In a three-phase transformer core this part joins three upright limbs at one end and carries their flux, 15.5 mWb at its peak, 50 Hz. The limbs are 110 mm wide, 114 mm deep and 240 mm apart; the outer two end in 45° mitres and the middle one in a 90° point, and they are built in packets of 1.5 mm whose joint lines lie 5 mm to one side and the other in turn. Clamps press the part from front and back with M10 bolts in 12.5 mm insulating sleeves, at ±60 and ±180 mm from the middle and 35 mm in from the outer edge; losses must be low, and 600 are needed a year.

Flux should run along the grain and never meet a straight gap. The yoke is therefore a stack of 0.3 mm grain-oriented strips, 110 mm high like the limbs are wide. That gives 0.0155 / (0.110 × 0.114 × 0.96) = 1.29 T.

Each strip is 590 mm long on its outer edge, mitred at 45° at both ends, with a notch 110 mm wide and 55 mm deep for the middle limb's point. Five sheets make a packet, and 76 packets make the 114 mm. Alternate packets are shifted 5 mm left and right, so solid steel bridges each joint of its neighbours.

The four bolt holes are 14 mm, which leaves room round the sleeves for small errors in stacking. They narrow the strip to 96 mm, where the flux density rises to about 1.48 T over a short length.

The strips are sheared, notched and punched from insulated coil, and need no mould. Varnish binds the finished stack.

The part in CadQuery (millimetres):

```python
"""Yoke. Mitred at both ends and notched for the centre limb."""

import cadquery as cq

LIMB, STACK, LAMINATION = 110, 114, 0.3
PACKET, LAP = 5 * LAMINATION, 10  # sheets that are laid as one, and how far each packet laps the mitres of the next
LIMB_PITCH = 240
CLAMP_H = 80
PAD_T = 5
YOKE_BOLT_X = (-180, -60, 60, 180)
YOKE_HOLE = 14
CORE_L = 2 * LIMB_PITCH + LIMB
SIDES = (-1, 1)
YOKE_HOLES = [(x, 0) for x in YOKE_BOLT_X]


def interleaved(outline):
    """A stack of mitred strips. Its packets are shifted to and fro, so that each bridges the joints of its neighbours."""
    pair = cq.Workplane("XY")
    for s in SIDES:
        pair = pair.union(cq.Workplane("XY").polyline(outline(s * LAP / 2)).close().extrude(s * PACKET))
    return (
        cq.Workplane("XY")
        .pushPoints([(0, 0, i * PACKET) for i in range(1, round(STACK / PACKET), 2)])
        .eachpoint(lambda loc: pair.val().moved(loc))
        .combine()
    )


a, b = CORE_L / 2, LIMB / 2
strip = [(a, b), (-a, b), (LIMB - a, -b), (-b, -b), (0, 0), (b, -b), (a - LIMB, -b)]
holes = (
    cq.Workplane("XY", origin=(0, b + PAD_T - CLAMP_H / 2, 0))
    .pushPoints(YOKE_HOLES)
    .circle(YOKE_HOLE / 2)
    .extrude(STACK)
)

result = interleaved(lambda shift: [(x + shift, y) for x, y in strip]).cut(holes)
```
